- The sill of a two-door cupboard on a rolling cart. It spans the doorway with no post in the middle.
- Datum: the rail's middle and its front face.
- Overall length 849 mm. Two end rails, 15 mm square, butt on its rear face, centred at 417 mm each way, and carry it.
- Two ribs, also 15 mm high, butt on the rear face at 140 mm each way. A floor sheet lies flush over everything.
- The doors' lower pivots are upright sleeves, 9 mm in diameter and 15 mm long, at 412.5 mm each way and 7.5 mm behind the front face. They are fixed at top and bottom.
- Load: a crate puts 392 N on the middle. No lasting bend is allowed.
- Bottles, splashes and outdoor air.
- 2,000 a year.

The crate decides the section. Over 834 mm between the end rails, 392 N at the middle gives 81,700 N·mm. The height is held to 15 mm by the neighbours, so strength must come from width and wall.

A 15 mm square tube with a 0.7 mm wall would see 460 MPa. At 30 x 15 x 0.7 mm it would still be about 255, above the 235 MPa yield of S235. A 0.9 mm wall brings the stress to 205 MPa. The margin is slim and the rail springs down about 7.5 mm, but it recovers.

The rail is sawn square at 849 mm, since the other members butt against its rear face. Two 9.2 mm holes pass through the top and bottom walls for the pivot sleeves. They sit 7.5 mm from the front, and close to the supports, where the bending is small.

The part in CadQuery (millimetres):

```python
"""Floor front rail. The origin is the middle of the section; the front face lies at y = -15."""

import cadquery as cq

BOTH = (1, -1)                                   # right, left, as seen from the doors
TUBE = 15
TUBE_R = 1                                       # corner radius of stock tube
SKIN = 0.5
WELD_PLAY = 0.2                                  # of a hole over what is welded into it
LID_L = 900
OVERHANG = 5
GAP = 5
BOX_L = LID_L - 2 * OVERHANG
FRAME_L = BOX_L - 2 * SKIN
PANEL_L = FRAME_L - 2 * (TUBE + GAP)
SILL_W, SILL_WALL = 30, 0.9                                 # the floor's front rail, which spans the doorway alone
SHANK_D = 9
DOOR_W = 415
DOOR_GAP = 10
DOOR_Y = (DOOR_GAP + DOOR_W) / 2
PIVOT_Y = DOOR_Y + (DOOR_W - TUBE) / 2


def tube(length, holes=(), *, d, w, h=TUBE, wall):
    """Along x, with +y toward the inside of its frame. A hole (x, y) of diameter d pierces both walls."""
    bore = (
        cq.Workplane("XY")
        .box(length, w - 2 * wall, h - 2 * wall)
        .edges("|X").fillet(TUBE_R - wall)
    )
    return (
        cq.Workplane("XY")
        .box(length, w, h)
        .edges("|X").fillet(TUBE_R)
        .cut(bore)
        .faces(">Z").workplane(origin=(0, 0, 0))
        .pushPoints(holes)
        .hole(d)
    )


holes = [(s * PIVOT_Y, (TUBE - SILL_W) / 2) for s in BOTH]

result = tube(PANEL_L, holes=holes, d=SHANK_D + WELD_PLAY, w=SILL_W, wall=SILL_WALL)
```
